Outer part of the little finger on a child's prosthetic hand. It must curl round a cup, though the finger has only two moving joints: the knuckle, and the one between the inner bone and this part. Datum: the latter's axis; x toward the tip, z toward the back.

- Inner bone: tongue 6.4 wide, radius 7.5, bending through 80°. Its body is 13.6 wide and has a stop face at x −7.5, z 4 to 8.3.
- Joint pin: 6 mm with flats 4.8 apart; head 7 × 5.6 mm, 1.8 thick; 12.2 mm long under the head. It must not turn here. A barb on one flat stands up to 0.6 mm out, its square back 10.6 mm from the head. The head is flush with the opposite flat and stands 0.8 mm past the barb's.
- Closing cord: 1 mm, arrives about 6 below the axis, pulls with 54 N and is tied here.
- Opening elastic: 2 mm, arrives about 5 above, pulls with 1.5 N and is tied here.
- Tip no more than 50 mm from the axis. Knock: 35 N backward at the tip.
- 50 a year.

With only two joints to curl by, the shape supplies the rest of the curl: 26 mm from the axis it bends down by a fixed 35°, then runs 25 mm to a blunt, rounded nose. The tip ends about 44 mm out.

The fork has a 7 mm slot and two 3.3 mm cheeks. Its lower corners are round, to swing past the inner bone; its upper corners stay square and are the straight stop. The pin's bore is flat-sided, 6.2 × 5.0 mm, and opens to full round in the last 1.8 mm, which makes the ledge for the barb.

Both cords are tied round bars inside the finger's width, out of the way of the grip. The closing cord's bar is 3.2 × 2 mm across the 7 mm slot: 54 × 7 / 8 over 3.4 mm³ gives 14 MPa. Two windows beside the upper bar let the elastic be threaded. It is printed in PLA on its back, with support under the nose, so the layers run along the shank.

The model, in CadQuery:

```python
"""Short fingertip."""

from math import cos, radians, sin, tan
import cadquery as cq

PLAY = 0.4  # on every running diameter
SNUG = 0.2  # on a push fit
BARREL = 7.5  # radius of the hinge's ends, and half the shank's height
SWING = BARREL + PLAY + 0.3  # room round a hinge end: 0.3 is left when the cords have taken up the play
SLOT = 7
BARB_LONG = 1.6
END_PLAY = 0.2
POCKET = 1.4  # depth of the head pockets
COUNTERBORE = BARB_LONG + END_PLAY
FINGER_PIN_D, FINGER_PIN_FLATS = 6, 4.8  # the joint pin; its round sides face the load, which comes along the finger
FINGER_HEAD_WIDE, FINGER_HEAD_LONG = 5.6, 7
FINGER = 13.6
EDGE = 1.5
BEND_AT, BEND, BEND_ROUND = 26, 35, 7.5
PAD_WIDE, PAD, PAD_ROUND, NOSE = 12.6, 11.4, 5.4, 6
TIP_SHORT = 25
TOP_BAR, LOW_BAR, BAR, BAR_THICK, WINDOW = 19.5, 16.5, 2.4, 2, 2.6
LOW_BAR_WIDE, LOW_BAR_Z, WINDOW_ROUND = 3.2, -5.5, 1.1
CORD_WAY = 2.6
TIP_WAY_Z = 4.6
FINGER_SEAT = (0, FINGER / 2 - POCKET, 0)

FINGER_GRIP = FINGER - POCKET - COUNTERBORE


def finger_head(play=0.0):
    """The outline of a finger pin's head, flush with the flat on which the pin is printed."""
    return (
        cq.Sketch()
        .push([(0, (FINGER_HEAD_WIDE - FINGER_PIN_FLATS) / 2)])
        .rect(FINGER_HEAD_LONG + play, FINGER_HEAD_WIDE + play)
        .reset()
        .vertices()
        .fillet(0.6)
    )


def finger_pin_seat():
    """Head pocket and a flat-sided bore through both cheeks. Its far end is round, which gives the barb its ledge."""
    flats = cq.Workplane("XZ").rect(2 * FINGER_PIN_D, FINGER_PIN_FLATS + SNUG).extrude(FINGER_GRIP)
    bore = cq.Workplane("XZ").circle((FINGER_PIN_D + SNUG) / 2).extrude(FINGER_GRIP).intersect(flats)
    ledge = cq.Workplane("XZ", origin=(0, -FINGER_GRIP, 0)).circle((FINGER_PIN_D + SNUG) / 2).extrude(COUNTERBORE)
    head = cq.Workplane("XZ").placeSketch(finger_head(PLAY)).extrude(-POCKET)
    return bore.union(ledge).union(head)


def tip_form(length, start):
    """A fingertip's outside from x = start: straight shank, fixed bend, blunt nose."""
    bend = radians(BEND)
    along, up = cq.Vector(cos(bend), 0, -sin(bend)), cq.Vector(sin(bend), 0, cos(bend))
    origin = cq.Vector(BEND_AT, 0, BARREL) + along * (length - NOSE) - up * (PAD / 2)
    nose = cq.Plane(origin, cq.Vector(0, 1, 0), along)
    root = cq.Plane.named("YZ", (BEND_AT, 0, 0))

    pad = cq.Sketch().rect(PAD_WIDE, PAD).vertices().fillet(PAD_ROUND).reset()
    shank = cq.Sketch().rect(FINGER, 2 * BARREL).vertices().fillet(EDGE).reset()

    form = (
        cq.Workplane(nose)
        .placeSketch(pad)
        .extrude(NOSE)
        .faces(cq.selectors.DirectionMinMaxSelector(along))
        .edges()
        .fillet(PAD_ROUND - 0.1)
    )
    form = form.union(cq.Workplane(root).placeSketch(shank).extrude(start - BEND_AT))
    form = form.union(
        cq.Workplane("XY").placeSketch(shank.moved(root.location), pad.moved(nose.location)).loft(ruled=True)
    )

    # the crest of the bend is blended
    reach = BEND_ROUND * tan(bend / 2)
    crest = (
        cq.Workplane("XZ")
        .moveTo(BEND_AT - reach, BARREL)
        .lineTo(BEND_AT, BARREL + reach)
        .lineTo(BEND_AT + reach * cos(bend), BARREL - reach * sin(bend))
        .threePointArc(
            (BEND_AT - reach + BEND_ROUND * sin(bend / 2), BARREL - BEND_ROUND + BEND_ROUND * cos(bend / 2)),
            (BEND_AT - reach, BARREL),
        )
        .close()
        .extrude(FINGER, both=True)
    )
    return form.cut(crest)


length = TIP_SHORT

tip = tip_form(length, -BARREL)

# the fork is round below; its square upper corners are the stop
corner = (
    cq.Workplane("XZ")
    .moveTo(-SWING / 2, -SWING / 2)
    .rect(SWING, SWING)
    .extrude(FINGER, both=True)
    .cut(cq.Workplane("XZ").circle(BARREL).extrude(2 * FINGER, both=True))
)
tip = tip.cut(corner)

room = (
    cq.Workplane("XZ")
    .circle(SWING)
    .extrude(SLOT / 2, both=True)
    .moveTo(SWING / 2, -SWING / 2)
    .rect(SWING, SWING)
    .extrude(SLOT / 2, both=True)
    # tendon channel with its tie bar
    .moveTo((LOW_BAR + LOW_BAR_WIDE / 2 + WINDOW) / 2, -2.5 - BARREL / 2)
    .rect(LOW_BAR + LOW_BAR_WIDE / 2 + WINDOW, BARREL)
    .extrude(SLOT / 2, both=True)
    .moveTo(LOW_BAR, LOW_BAR_Z)
    .rect(LOW_BAR_WIDE, BAR_THICK)
    .extrude(SLOT / 2, both=True, combine="cut")
    # two windows and the room under the elastic's tie bar
    .moveTo(TOP_BAR, 2 + BARREL / 2)
    .rect(BAR + 2 * WINDOW, BARREL)
    .extrude(SLOT / 2, both=True)
    .moveTo(TOP_BAR, BARREL - BAR_THICK / 2)
    .rect(BAR, BAR_THICK)
    .extrude(SLOT / 2, both=True, combine="cut")
)
tip = tip.cut(room)
tip = (
    tip.edges("|Z")
    .filter(lambda e: e.Center().x > SWING + 1 and abs(e.Center().y) < SLOT / 2 + 0.1)
    .fillet(WINDOW_ROUND)
)

tip = tip.cut(cq.Workplane("XY").center(-BARREL, 0).slot2D(4 * BARREL, SLOT).extrude(SWING, both=True))
tip = tip.cut(cq.Workplane("YZ").center(0, TIP_WAY_Z).circle(CORD_WAY / 2 + 0.2).extrude(TOP_BAR - BAR))
tip = tip.cut(finger_pin_seat().translate(FINGER_SEAT))

result = tip
```
